Air for eight disk drives enters a 1U server through this front sheet, which also holds up 30 N of the floor; 2,000 a year are needed. Measured from the centreline, the server's front face (y rearward) and its underside, it stands behind a port panel whose rear face is y = 1 and which overlaps it from x = -5.5 to 41 above z = 34.5. That panel's top flange, underside z = 41.5, takes M3 screws at x = 4 and 34, y = 10. Its nearest foot is bent back onto the floor from x = -16 to -7. Further M3 screws come from the front at x = 1, z = 8.5 and x = 212, z = 22.5, and through the floor (top z = 1) at x = 64.5 and 158, y = 8. A blank slot cover, 106 x 18.4 mm, lies behind it at z = 28.5, its tab at x = 101 screwed at y = -6.5. A neighbouring card bracket, reaching x = -5.5 and down to z = 19.3, must lift out. Keep a place for a later port near x = 136. The side wall is at x = 218.

Open area and stiffness pull against each other here. I use 1 mm galvanised steel with 4.4 mm square vents at 5.5 x 5.4 mm pitch. The field is 65% open, and the vents total about 33 cm². The turret punches them and also forms the tapped collars and countersinks; bending follows.

Vents are left out around the screw at the side wall and above the two feet, where the load passes into the floor. The feet are bent back and tapped for screws from below.

The top flange lies directly under the port panel's and carries two tapped collars, so the two sheets act as one beam. The left end is cut away from z = 18.3 upward, which lets the neighbouring bracket rise. Below that it ends at x = -6.5, where it laps the port panel by 1 mm and clears that panel's foot, which ends at x = -7, by 0.5 mm. A lap of 1.8 mm would run 0.3 mm into the foot.

A shelf bent forward out of the slot window takes the blank's screw. At x = 136 a field of about 13 x 24 mm hangs only by its corners and can be broken out for a port.

CAD program (CadQuery, mm):

```python
"""Vent panel."""

import cadquery as cq
from math import copysign

T = 1  # sheet, and its inside bend radius
WIDTH = 438
HEIGHT = 43.5
HALF = WIDTH / 2
INNER = HALF - T
VENT, VENT_PITCH = 4.4, 5.5
VENT_ROWS = [4.3 + 5.4 * k for k in range(7)]
PANEL_H, SEAM_X, KNOCKOUT = 40.2, -5.5, (136, VENT_ROWS[2])
RIVET_D = 3.2
SINK_D, COLLAR_H = 4.6, 1  # countersinks, tapped collars
PANEL_SCREWS = [(1, 8.5), (212, 22.5)]
SEAM_TIES = [(x, 10) for x in (4, 34)]  # two screws through the top flanges join both panels into one beam
VENT_FEET, FOOT_W = [(x, 8) for x in (64.5, 158)], 9  # hang the floor on the panels
BRACKET_W = 18.42
BRACKET_Z = 28.5
TAB_X = 101
SHELF_Y, SHELF_W = -6.5, 9  # y of the tab's screw, width of its shelf
WINDOW_H = 12


def rect(u0, u1, v0, v1):
    """A rectangle of the panel's sheet, by its limits in x and z."""
    return (
        cq.Workplane("XZ", origin=(0, T, 0))
        .moveTo((u0 + u1) / 2, (v0 + v1) / 2)
        .rect(abs(u1 - u0), abs(v1 - v0))
        .extrude(-T)
    )


def bent(plane, corner, w, h):
    """The section of a bent sheet, by the corner of its middle line and its legs along the plane's x and y."""
    x, y = corner
    i, j = copysign(T / 2, w), copysign(T / 2, h)
    return (
        plane.moveTo(x + w, y - j)
        .lineTo(x + 3 * i, y - j)
        .tangentArcPoint((x - i, y + 3 * j), relative=False)
        .lineTo(x - i, y + h)
        .lineTo(x + i, y + h)
        .lineTo(x + i, y + 3 * j)
        .tangentArcPoint((x + 3 * i, y + j), relative=False)
        .lineTo(x + w, y + j)
        .close()
    )


def collars(body, face, points, rise=COLLAR_H):
    """Extruded holes, tapped M3, on the face that they rise from."""
    body = body.union(face.pushPoints(points).circle((3 + T) / 2).extrude(rise))
    return body.cut(face.pushPoints(points).circle(1.5).extrude(T + COLLAR_H, both=True))


def columns(first, count, rows):
    return [(first + VENT_PITCH * k, z) for k in range(count) for z in rows]


left, right = SEAM_TIES[0][0], SEAM_TIES[1][0]
panel = rect(SEAM_X - 1, INNER - T, T, PANEL_H)  # laps the port panel, but stays clear of its foot

# The slot window, with a slit for the blank's tab
panel = panel.cut(rect(SEAM_X - 2, TAB_X + 3.5, BRACKET_Z - WINDOW_H / 2, BRACKET_Z + WINDOW_H / 2))
panel = panel.cut(rect(TAB_X - 2.5, TAB_X + 0.5, BRACKET_Z, BRACKET_Z + 10))
# the neighbouring card's bracket lifts out past here
panel = panel.cut(rect(SEAM_X - 2, left - 7, BRACKET_Z - BRACKET_W / 2 - 1, PANEL_H))
panel = panel.cut(rect(SEAM_X, right + 8.5, PANEL_H - 2, PANEL_H))

# The flange, bent out of the window, to which the tab is screwed.
shelf_end = SHELF_Y - SHELF_W / 2
panel = panel.union(
    bent(
        cq.Workplane("XY", origin=(0, 0, BRACKET_Z - SHELF_W / 2)),
        (TAB_X + T / 2, 1.5 * T),
        4,
        shelf_end - 1.5 * T,
    ).extrude(SHELF_W)
)
panel = collars(panel, cq.Workplane("YZ", origin=(TAB_X + T, 0, 0)), [(SHELF_Y, BRACKET_Z)])

# The top flange; the port panel's lies on it
flange_z = HEIGHT - 2.5 * T
panel = panel.union(
    bent(
        cq.Workplane("YZ", origin=(left - 7, 0, 0)),
        (1.5 * T, flange_z),
        15 - 1.5 * T,
        PANEL_H - 2 - flange_z,
    ).extrude(right - left + 14)
)

# Screwed to the floor from below
for x, screw_y in VENT_FEET:
    panel = panel.cut(rect(x - FOOT_W / 2 - 1.5, x + FOOT_W / 2 + 1.5, 0, 4))
    panel = panel.union(
        bent(
            cq.Workplane("YZ", origin=(x - FOOT_W / 2, 0, 0)),
            (1.5 * T, 1.5 * T),
            screw_y + 4 - 1.5 * T,
            5 - 1.5 * T,
        ).extrude(FOOT_W)
    )
panel = collars(panel, cq.Workplane("XY", origin=(0, 0, 2 * T)), VENT_FEET)
panel = collars(panel, cq.Workplane("XY", origin=(0, 0, HEIGHT - 3 * T)), SEAM_TIES, -COLLAR_H)

panel = (
    panel.copyWorkplane(cq.Workplane("XZ", origin=(0, T, 0)))
    .pushPoints(PANEL_SCREWS)
    .cskHole(RIVET_D, SINK_D, 90, depth=T)
)

grid = columns(9.5, 15, VENT_ROWS[2:3]) + columns(9.5, 19, VENT_ROWS[:2]) + columns(108.5, 1, VENT_ROWS[2:4]) + columns(114, 19, VENT_ROWS)
plain = [(*PANEL_SCREWS[1], 6), (*KNOCKOUT, 12)] + [(x, 0, 6) for x, _ in VENT_FEET]  # no vents at the feet
vents = [(x, z) for x, z in grid if all(abs(x - u) > 6 or abs(z - v) > h for u, v, h in plain)]
panel = panel.cut(cq.Workplane("XZ", origin=(0, T, 0)).pushPoints(vents).rect(VENT, VENT).extrude(-T))

# hangs by its corners; broken out for a further port
knockout = cq.Workplane("XZ", origin=(KNOCKOUT[0], T, KNOCKOUT[1]))
panel = panel.cut(knockout.rarray(VENT_PITCH, 5.4, 2, 4).rect(VENT, VENT).extrude(-T))
panel = panel.cut(knockout.pushPoints([(-7.2, 0), (7.2, 0)]).rect(1, 21.8).extrude(-T))
panel = panel.cut(knockout.pushPoints([(0, -12.5), (0, 12.5)]).rect(13, 1).extrude(-T))

result = panel
```
